A vibrating toy stands on legs that a child pushes onto the edge of a flat deck. One shape must serve all six places.
Measured from the end of the leg's slot, at the deck's mid-plane, in mm:
- The deck is 1.8 thick with its rim rounded by 0.4. Rails on both faces, 1.9 apart, guide the leg, which stands upright.
- A window 2 long and 1.9 wide, centred 9.5 inward, is there for a catch.
- At four places the deck's edge reaches the slot's end. At two it stops 4.5 short, and a bar stands 13 inward.
- The table is 31.9 below. The foot may reach at most 50 outward.
- Each foot carries 0.15 N and is shaken at 75 Hz.
- The leg must pull off again by hand.
- 180,000 a year; smooth tables, indoors.

At 180,000 a year a flat plate from a plain two-part mould is the cheapest leg, so it is 1.8 mm ABS, parted in its middle plane. That thickness leaves 0.1 mm of play between the rails.

The slot is 13 mm long, which just meets the bar at the two short places, and 1.75 mm high, so it grips by 0.05 mm. Its mouth flares and its end is round, because the jaws bend there. A 0.3 mm detent on the lower jaw has a long ramp for pushing on and a steeper one for pulling off.

The arm is 9.6 mm deep, which leaves jaws of 3.9 mm. Where the edge stops short, the foot's 0.15 N acts 43 mm out and stresses the upper jaw to only about 2 MPa. Beyond the knee the leg tapers to a round foot of 3.5 mm radius, 38.5 mm out, with a 2 mm hole.

The part in CadQuery (millimetres):

```python
"""Leg, drawn lying flat: x runs outward and y up from the deck's mid-plane. The deck's edge reaches x = 0 at most; the slot's round end runs on 0.5 beyond."""

import math
import cadquery as cq

PLATE = 1.8  # deck and legs; a foot carries 0.15 N and yields at 3 to 4 N, upward or sideways, but the free toy slides at 0.3 N
PLATE_EDGE = 0.4
GRIP = 0.05  # a limb's slot is this much tighter than the deck
DETENT_L, DETENT_H = 2, 0.3  # its back slopes, so that a limb pulls off again
LEAD_IN = 0.4
DECK_TOP = 32.8
DECK_MID = DECK_TOP - PLATE / 2
LEG_ARM = 9.6
LEG_SLOT = 13
LEG_REACH = 38.5
KNEE_OUT, KNEE_IN, KNEE_R = 21.5, 11.5, 4
FOOT_R, FOOT_HOLE = 3.5, 2
LEG_DETENT = 9.5


def limb_slot(length, detent):
    """The slot that grips the deck, open toward -x, with a detent on its lower jaw."""
    half = (PLATE - GRIP) / 2
    lower_jaw = [
        (-1 - length, -half - 2 * LEAD_IN),
        (1 - length, -half),
        (-detent - DETENT_L / 2, -half),
        (-detent + DETENT_L / 8, -half + DETENT_H),
        (-detent + DETENT_L / 2 - DETENT_H * 0.7, -half + DETENT_H),
        (-detent + DETENT_L / 2, -half),
        (-PLATE_EDGE, -half),
    ]
    return (
        cq.Workplane("XY", origin=(0, 0, -PLATE))
        .polyline(lower_jaw)
        .threePointArc((half - PLATE_EDGE, 0), (-PLATE_EDGE, half))  # a round end, for the jaws bend here
        .lineTo(1 - length, half)
        .lineTo(-1 - length, half + 2 * LEAD_IN)
        .close()
        .extrude(2 * PLATE)
    )


def tangent_point(foot, knee, way):
    """Where the line from a knee touches the foot's round."""
    shin = knee - foot
    angle = math.atan2(shin.y, shin.x) + way * math.acos(FOOT_R / shin.Length)
    return foot.x + FOOT_R * math.cos(angle), foot.y + FOOT_R * math.sin(angle)


foot = cq.Vector(LEG_REACH, FOOT_R - DECK_MID, 0)
outer, inner = cq.Vector(KNEE_OUT, LEG_ARM / 2, 0), cq.Vector(KNEE_IN, -LEG_ARM / 2, 0)
toe, heel = tangent_point(foot, outer, -1), tangent_point(foot, inner, 1)
root = [(-LEG_SLOT, LEG_ARM / 2), (-LEG_SLOT, -LEG_ARM / 2)]

leg = (
    cq.Workplane("XY", origin=(0, 0, -PLATE / 2))
    .moveTo(*heel)
    .threePointArc((foot.x, foot.y - FOOT_R), toe)
    .lineTo(outer.x, outer.y)
    .lineTo(*root[0])
    .lineTo(*root[1])
    .lineTo(inner.x, inner.y)
    .close()
    .extrude(PLATE)
)
leg = leg.edges("|Z").edges(cq.selectors.NearestToPointSelector(outer.toTuple())).fillet(KNEE_R)
leg = leg.edges("|Z").edges(cq.selectors.NearestToPointSelector(inner.toTuple())).fillet(KNEE_R / 2)
leg = leg.edges("|Z").edges("<X").fillet(KNEE_R * 0.75)
leg = leg.faces("|Z").edges().fillet(PLATE_EDGE)

foot_hole = (
    cq.Workplane("XY", origin=(foot.x, foot.y, -PLATE))
    .circle(FOOT_HOLE / 2)
    .extrude(2 * PLATE)
)

result = leg.cut(limb_slot(LEG_SLOT, LEG_DETENT)).cut(foot_hole)
```
